A saddle runs along the side of a robot's horizontal boom. This part closes the boom's free end and stops the saddle there. Positions are from the boom's centre, x toward the saddle's side, y up.

- Boom: square hollow section 250, wall 8; the part is welded to its end.
- The saddle's rubber buffer, 25 in diameter, arrives at x 158, y 20.
- Behind the rubber there must be an adjustable solid stop. The saddle offers it a steel edge at x 105, y 188.
- The drive can push with 3,200 N at peak, on either stop.
- At head height for people on a platform: no sharp corners.

24 a year.

Both stops lie outside the 250 square, so the end plate grows toward them. I cut it by laser from 10 mm S235. It overlaps the tube by 5 on its plain sides for the weld.

Toward the saddle it widens to a land 80 high that reaches x 178, past the buffer's rim at 170.5. The buffer stands 33 outside the tube; 3,200 N there gives 3,200 x 33 / 1,333 = 79 MPa over the land's height.

On top an ear rises to y 208, with an M12 thread at the solid stop's place. A bolt in it is set to length and locked with a nut. If it takes all 3,200 N, 63 above the tube, the 80 mm of the ear's root that stand over the tube see 3,200 x 63 / 1,333 = 151 MPa. That is why the ear spreads downward.

All corners are rounded by 15 and the rims chamfered by 0.3.

CAD program (build123d, mm):

```python
"""Boom tip. Closes the boom and stops the saddle's buffer; its ear carries the stop bolt."""

from collections import namedtuple
from build123d import *

Guide = namedtuple("Guide", "w h pitch screw sink_d sink block_w block_l top gap across along depth")
G35 = Guide(34, 29, 80, 8, 14, 12, 70, 138, 55, 7.5, 50, 72, 13)  # ISO 12090-1 profile rail, size 35
Servo = namedtuple("Servo", "frame pilot circle screw shaft key reach flange length torque brake")
S400 = Servo(60, 50, 70, 5, 14, 5, 30, 7, 145, 1.27, 1.5)  # 400 W
Reducer = namedtuple("Reducer", "d length flange pilot spigot circle screw shaft reach plate key end servo shift", defaults=[0])
Y_REDUCER = Reducer(70, 100, 16, 60, 18, 70, 5, 16, 48, 12, 5, 5, S400)  # planetary reducer of the saddle's drive, size 70
EDGE_BREAK = 0.3  # the chamfer on cut edges that a hand meets
SLEEPER_T = 16
BEAM_H = 200
STRIP_T = 18
BEAM_TOP = SLEEPER_T + BEAM_H
RAIL_Z = BEAM_TOP + STRIP_T
PAD = (140, 100, 46)
PAD_Z = RAIL_Z + G35.top
DECK_T = 24
DECK_Z = PAD_Z + PAD[2]
DECK_TOP = DECK_Z + DECK_T
FLANGE_T = 23
SHELL_Z, SHELL_H = DECK_TOP + FLANGE_T, 1666
FOOT_T = 18
COLUMN_TOP = SHELL_Z + SHELL_H + FLANGE_T
BOOM = 250
BOOM_Z = COLUMN_TOP + FOOT_T + BOOM / 2
BOOM_END_T = 10
SADDLE = (410, 364)
Y_BUFFER_AT = (158, 20)
TIP_EAR = 20
TIP_BOLT_X = 105
SHELF_Z = BOOM_Z + SADDLE[1] / 2
UP = (0, 0, 1)
IN = (1, 0, 0)
OUT = (-1, 0, 0)
BACK = (0, 1, 0)
HANG = (Align.CENTER, Align.CENTER, Align.MAX)


def face(x=0, y=0, z=0, up=UP, along=None):
    """A work plane through a point; its normal is up."""
    return Plane((x, y, z), along or (BACK if up in (IN, OUT) else IN), up)


def drill(plane, points, d, depth):
    """Holes into the part that is being built."""
    with Locations(plane), Locations(*points):
        Cylinder(d / 2, depth, align=HANG, mode=Mode.SUBTRACT)


def outline(*points):
    """A polygon in the sketch that is being drawn, whichever way round its points run."""
    area = sum(a[0] * b[1] - b[0] * a[1] for a, b in zip(points, points[1:] + points[:1]))
    Polygon(*(points if area > 0 else points[::-1]), align=None)


def break_rims(piece):
    """Chamfers a plate's outline on both faces."""
    chamfer([edge for side in piece.faces().filter_by(Plane.XY) for edge in side.outer_wire().edges()], EDGE_BREAK)


TIP_BOLT = (TIP_BOLT_X, SHELF_Z + Y_REDUCER.plate / 2 - BOOM_Z)

half, (x, y), land, (ear_x, ear_y) = BOOM / 2 + 5, Y_BUFFER_AT, 20, TIP_BOLT
with BuildPart() as tip:
    with BuildSketch() as shape:
        outline((-half, -half), (half, -half), (x + land, y - 2 * land), (x + land, y + 2 * land), (ear_x + TIP_EAR, ear_y + TIP_EAR), (ear_x - TIP_EAR, ear_y + TIP_EAR),
                (ear_x - 3 * TIP_EAR, half), (-half, half))
        fillet(shape.vertices(), 15)
    extrude(amount=BOOM_END_T / 2, both=True)
    break_rims(tip)
    drill(face(z=BOOM_END_T / 2), [TIP_BOLT], 12, BOOM_END_T)

result = tip.part
```
